This wall carries the front bearing of a manipulator's spindle and ties the carrier's nose together. Datum: spindle axis and the wall's front face.

It is joined for good to two steel side plates with inner faces 424 mm apart. It reaches from 260 mm below the axis to 225 mm above, where a top plate lies on it. The bearing sits in a turned steel housing of 320 mm outside diameter, which enters from the front and has a 336 mm flange that rests on the front face. A cover clamps it through eight 13.5 mm holes on a 390 mm circle, the first at 22.5°.

Oil is filled through a plug in the top plate, on the centre line 68 mm behind the front face, and must run down to the housing. No other hole may open into the oil.

The radial load is 125 kN. The welded carrier is too big for our milling machine, so nothing can be cut afterwards. Six a year.

The trouble is weld warp: a bore milled beforehand won't stay round enough to press a housing into. So the bore is 320.3 mm, and the 0.15 mm gap round the housing is filled with retaining compound at assembly. The housing then finds its own line.

I use S355 plate 80 mm thick, flame-cut and milled before welding. The housing's bed carries 125,000 / (320 × 80) = 4.9 MPa. At the narrowest place, level with the axis, 52 mm of steel remains beside the bore, less one 8 mm hole, which also keeps the wall stiff while it is welded.

Eight M12 holes, 26 mm deep, take the cover's screws and stay blind. A 10 mm way runs from the top edge straight down into the bore for the oil. Six 8 mm through holes on a 380 mm circle hold the plate on the milling table. They lie outside the housing's flange, so no oil reaches them.

The part in OpenSCAD (millimetres):

```openscad
// Front wall. The origin lies on the spindle axis at the wall's rear face; y points up and z forward, so the front face is at z = 80.

$fn = 96;
eps = 0.01;

PASSAGE = 10;
SPINDLE_Z = 620;
CARRIER_X = 212;
CARRIER_Y = -350;
CARRIER_Z = [360, 845];
FRONT_WALL_T = 80;
FRONT_COVER_BOLTS = [195, 8, 22.5];  // radius, count, first angle
HOUSING_OUTSIDE = 320;
HOUSING_BED = 0.3;
FILLER_Y = -282;  // the plug behind the front bearing
CLAMP_D = 8;
FRONT_WALL_CLAMPS = [190, 6, 0];

module bolt_places(bolts, z = 0) {
    for (i = [0 : bolts[1] - 1])
        rotate([0, 0, bolts[2] + i * 360 / bolts[1]])
            translate([bolts[0], 0, z])
                children();
}

// z points along +y, which is up on this wall.
module astern(y, x = 0, z = 0) {
    translate([x, y, z])
        rotate([-90, 0, 0])
            children();
}

module through_hole(d) {
    translate([0, 0, -eps])
        cylinder(d = d, h = FRONT_WALL_T + 2 * eps);
}

difference() {
    translate([-CARRIER_X, CARRIER_Z[0] - SPINDLE_Z, 0])
        cube([2 * CARRIER_X, CARRIER_Z[1] - CARRIER_Z[0], FRONT_WALL_T]);

    through_hole(HOUSING_OUTSIDE + HOUSING_BED, $fn = 360);

    bolt_places(FRONT_WALL_CLAMPS)
        through_hole(CLAMP_D);

    bolt_places(FRONT_COVER_BOLTS, FRONT_WALL_T - 26)
        cylinder(d = 12, h = 26 + eps);

    astern(0, 0, CARRIER_Y + FRONT_WALL_T - FILLER_Y)
        cylinder(d = PASSAGE, h = CARRIER_Z[1] - SPINDLE_Z + eps);
}
```
